A tin robot wears an antenna on its head, and this is the rod of it. It stands upright on the lid, a 0.25 mm steel sheet with a 1.82 mm hole. Take the lid's outer face as zero. A brass knob sits on top; its blind bore is 1.65 mm across and 3 mm deep, and its open end is 13 mm above the lid. The knob must not come off in normal handling, and nothing may be glued.

The lid can be reached from below while the rod is fitted. The rod does no work, but a finger will brush the knob sideways with about 1 N, 17.6 mm up. It is on view, indoors. We need 50,000 a year.

This is a straight pin with one collar, which cold heading makes from C10C wire without chips; zinc keeps it bright. The shank is 1.72 mm. At the top that is 0.07 mm over the knob's bore, taken by a knurl, so the knob holds by its press fit alone. The end is chamfered over 0.3 mm to start it, and the rod ends at 16 mm, where the bore does.

A collar of 3.2 × 0.6 mm rests on the lid. Below, the shank is upset to a head of 2.75 mm, which clamps the sheet between the two. The 1 N brush gives 17.6 N mm at the lid, and 17.6 / (π × 1.72³ / 32) = 35 MPa in the rod. The thin lid will give way long before the rod does.

The part in FreeCAD (millimetres):

```python
"""Antenna stem. An ornament, riveted in the lid: some 3 N at its tip bend it aside.
The knurl on its top 3 mm is drawn plain, at its crests."""

import FreeCAD as App
import Part
from FreeCAD import Vector

TIN = 0.25
LEAD_IN = 0.3
TIP_BORE, STEM_L, STEM_FOOT, STEM_FOOT_H = 1.65, 16, 3.2, 0.6
RIVET_H = 0.35
METAL_GRIP = 0.07
STEM_D = TIP_BORE + METAL_GRIP


def rivet_tail(shank, head):
    """The length of shank that is upset into a head."""
    return RIVET_H * (head / shank) ** 2


staked = True

bottom = -TIN if staked else -TIN - rivet_tail(STEM_D, 1.6 * STEM_D)
shank = Part.makeCylinder(STEM_D / 2, STEM_L - LEAD_IN - bottom, Vector(0, 0, bottom))
foot = Part.makeCylinder(STEM_FOOT / 2, STEM_FOOT_H)
tip = Part.makeCone(STEM_D / 2, STEM_D / 2 - 0.6 * LEAD_IN, LEAD_IN, Vector(0, 0, STEM_L - LEAD_IN))
parts = [foot, tip]
if staked:
    parts.append(Part.makeCylinder(1.6 * STEM_D / 2, RIVET_H, Vector(0, 0, -TIN - RIVET_H)))

stem = shank.multiFuse(parts).removeSplitter()

result = stem
Part.show(result)
```
